A portal-shaped clamp stand needs two side columns; design one for both sides. It stands on a flat foot 60 mm wide and carries the ends of two horizontal beams, 40 mm wide and 20 mm high, each with an M8 thread in the middle of its end. Above the foot the beams' centres are at 10 and 137 mm, and nothing may stand above the upper beam's top at 147 mm. Each column takes 250 N of lift acting 75 mm in front of its middle, and 200 N forward at the upper beam, which the lower beam pushes back. Nothing may project from its outer side. Twenty a year, indoors.

The loads bend the column forward or backward, so its wide side goes that way: 50 x 20 mm flat bar in 6061, sawn to 147 mm. The 200 N over the 127 mm between the beams gives 25 N m, about 3 MPa. Stiffness is ample, and only the holes for the beams are milled.

Each beam is held by one M8 cap screw through the 20 mm thickness. A 14 mm recess, 9 mm deep, sinks the head and leaves 11 mm to clamp.

Two M6 threads in the lower end, 16 mm deep, take screws from under the foot. They stand 14 mm either side of the middle, which keeps them 4 mm clear of the lower screw's recess. When the lift alone tips the column on its rear edge, the front one carries about 600 N. Recesses and holes are central, so the same piece serves left and right.

CAD program (build123d, mm):

```python
"""Clamp column. The foot's top is at z = 328, the face that the beams meet at y = 200; x runs forward from the column's middle."""

from build123d import *

Y = Vector(0, 1, 0)
Z = Vector(0, 0, 1)
BOTH = (-1, 1)
CUT = Mode.SUBTRACT
PITCH = {3: 0.5, 4: 0.7, 5: 0.8, 6: 1, 8: 1.25, 10: 1.5, 12: 1.75, 16: 2}
CLEAR = {3: 3.4, 4: 4.5, 5: 5.5, 6: 6.6, 8: 9, 10: 11}
CORE = {3: 2.5, 4: 3.3, 5: 4.2, 6: 5, 8: 6.8, 10: 8.5, 12: 10.2, 16: 14}
TABLE = 315
STAND_Y = 200
STAND_TOP = 475
COLUMN_W, COLUMN_T, COLUMN_SCREW = 50, 20, 14
FOOT_T = 12
STAND_LOW = TABLE + 1 + FOOT_T
BEAM_T = 20
ON_BASE = (Align.CENTER, Align.CENTER, Align.MIN)


def about(size, middle=0):
    return middle - size / 2, middle + size / 2


def facing(point, way, x_dir=None):
    return Plane(origin=point, x_dir=x_dir, z_dir=way).location


def block(x, y, z, mode=Mode.ADD):
    with Locations((sum(x) / 2, sum(y) / 2, sum(z) / 2)):
        Box(abs(x[1] - x[0]), abs(y[1] - y[0]), abs(z[1] - z[0]), mode=mode)


def pins(d, way, points, length, mode=Mode.ADD):
    with Locations(*[facing(p, way) for p in points]):
        Cylinder(d / 2, length, align=ON_BASE, mode=mode)


def holes(d, way, points, depth, sink=0):
    """Holes from the points along way; sink is the diameter of a 90 degree countersink."""
    pins(d, way, points, depth, CUT)
    if sink:
        with Locations(*[facing(p, way) for p in points]):
            Cone(sink / 2, d / 2, (sink - d) / 2, align=ON_BASE, mode=CUT)


def blind_thread(size, way, points, depth):
    holes(size, way, points, depth)
    holes(CORE[size], way, points, depth + 3 * PITCH[size])


COLUMN_Y = STAND_Y + COLUMN_T / 2
BEAM_Z = (STAND_LOW + BEAM_T / 2, STAND_TOP - BEAM_T / 2)

with BuildPart() as column:
    block(about(COLUMN_W), about(COLUMN_T, COLUMN_Y), (STAND_LOW, STAND_TOP))
    blind_thread(6, Z, [(s * COLUMN_SCREW, COLUMN_Y, STAND_LOW) for s in BOTH], 16)
    holes(CLEAR[8], -Y, [(0, STAND_Y + COLUMN_T, z) for z in BEAM_Z], COLUMN_T)
    holes(14, -Y, [(0, STAND_Y + COLUMN_T, z) for z in BEAM_Z], 9)

result = column.part
```
